At the rear of a mobile robot, one part must join the castor below and the arm's pedestal above to a steel floor pan. Datum: floor level on the centreline, x rearward.

- Floor pan: inside width 386 mm, floor at z = 88, open at its rear end, x = 212. That end must be closed.
- Tail panel: its inside narrows from y = ±193 at x = 226 to about ±78 at x = 420.
- Castor: top plate at z = 196, M6 screws at x = 344 and 404, y = ±40. They go in from below, with no access above.
- Pedestal: four M8 bolts at x = 262 and 404, y = ±61, through spacers that stand at z = 200.
- Loads: about 600 N up from the castor's wheel, which trails up to 40 mm behind the middle of its plate; 372 N m of tilt from the arm at peak.
- 20 a year, painted with the chassis.

Castor and arm meet here, so their forces should pass through one sheet. A shelf with the pan's rear wall folded down from its front edge does both jobs and saves a weld along the bend.

It is laser-cut from 4 mm S235. If the shelf alone carried the castor, the moment at the wall would be 600 × 0.202 = 121 N m. Across 386 mm that gives 118 MPa; 3 mm sheet would see about 209 MPa.

The wall drops to the pan's floor at z = 88 and closes the end. The shelf tapers inside the tail panel and is welded round its edges.

Four 8 mm holes take the collars of M6 weld nuts, so the castor bolts on from below. The pedestal's M8 bolts pass through 9 mm holes. A sideways tilt adds 372 / (2 × 0.122) = 1.5 kN to each, and a diagonal one about 2 kN to the corner bolt.

The part in CadQuery (millimetres):

```python
"""Tail plate."""

import math
import cadquery as cq

CLEAR = {2: 2.4, 2.5: 2.9, 3: 3.4, 4: 4.5, 5: 5.5, 6: 6.6, 8: 9}  # ISO 273 medium
HALF_WIDTH = 246
WAIST = 140
TAIL = 422
TAIL_HALF = 79
SKIRT_THICK = 2
TUB_THICK, TUB_BOTTOM, TUB_HALF, TUB_REAR = 3, 85, 196, 212
SHELF_THICK, SHELF_TOP = 4, 200
CASTOR_X, CASTOR_SCREW_SPACING = 374, (60, 80)
PEDESTAL_X, PEDESTAL_LENGTH, PEDESTAL_WIDTH = 333, 170, 150
PEDESTAL_PLATE, PEDESTAL_POST = 4, 20


def mirrored(half):
    return [*half, *((x, -y) for x, y in reversed(half))]


def both_sides(points):
    return [(x, side * y) for x, y in points for side in (-1, 1)]


FLOOR = TUB_BOTTOM + TUB_THICK
TAPER_ANGLE = math.degrees(math.atan2(HALF_WIDTH - TAIL_HALF, TAIL - WAIST))
POST_INSET = PEDESTAL_PLATE + PEDESTAL_POST / 2
PEDESTAL_POSTS = both_sides([(PEDESTAL_X + way * (PEDESTAL_LENGTH / 2 - POST_INSET), PEDESTAL_WIDTH / 2 - POST_INSET) for way in (-1, 1)])
CASTOR_SCREWS = both_sides([(CASTOR_X + way * CASTOR_SCREW_SPACING[0] / 2, CASTOR_SCREW_SPACING[1] / 2) for way in (-1, 1)])
WELD_NUT_HOLE = {5: 7, 6: 8}  # DIN 929: the hole in the sheet


def taper_inside(y):
    """The x at which the skirt's inner face passes this half width."""
    return WAIST + (HALF_WIDTH - y) / math.tan(math.radians(TAPER_ANGLE)) - SKIRT_THICK / math.sin(math.radians(TAPER_ANGLE))


# The shelf that carries castor and pedestal; z = 0 is its underside
half, end = TUB_HALF - TUB_THICK - 0.1, TAIL - SKIRT_THICK - 0.1
front, drop = TUB_REAR + SHELF_THICK, SHELF_TOP - 2 * SHELF_THICK - FLOOR
tail_half = half - (end - taper_inside(half) + 0.2) * math.tan(math.radians(TAPER_ANGLE))
relief = [(end - SKIRT_THICK, tail_half + SKIRT_THICK * math.tan(math.radians(TAPER_ANGLE))), (end, tail_half - SKIRT_THICK)]  # for the skirt's bend
shelf = (
    cq.Workplane("XY")
    .polyline(mirrored([(front, half), (taper_inside(half) - 0.2, half), *relief]))
    .close()
    .extrude(SHELF_THICK)
    .faces(">Z")
    .workplane(origin=(0, 0, 0))
    .pushPoints(PEDESTAL_POSTS)
    .hole(CLEAR[8])
    .faces(">Z")
    .workplane(origin=(0, 0, 0))
    .pushPoints(CASTOR_SCREWS)
    .hole(WELD_NUT_HOLE[6])
)

# The tub's rear wall, folded down from the shelf; the inside radius of the bend is one thickness
inner, outer = SHELF_THICK, 2 * SHELF_THICK
axis = -SHELF_THICK
diagonal = math.sqrt(0.5)
wall = (
    cq.Workplane("XZ")
    .moveTo(front, axis + outer)
    .threePointArc((front - outer * diagonal, axis + outer * diagonal), (front - outer, axis))
    .lineTo(front - outer, axis - drop)
    .lineTo(front - inner, axis - drop)
    .lineTo(front - inner, axis)
    .threePointArc((front - inner * diagonal, axis + inner * diagonal), (front, axis + inner))
    .close()
    .extrude(half, both=True)
    .edges("|X")
    .chamfer(3)
)

result = shelf.union(wall)
```
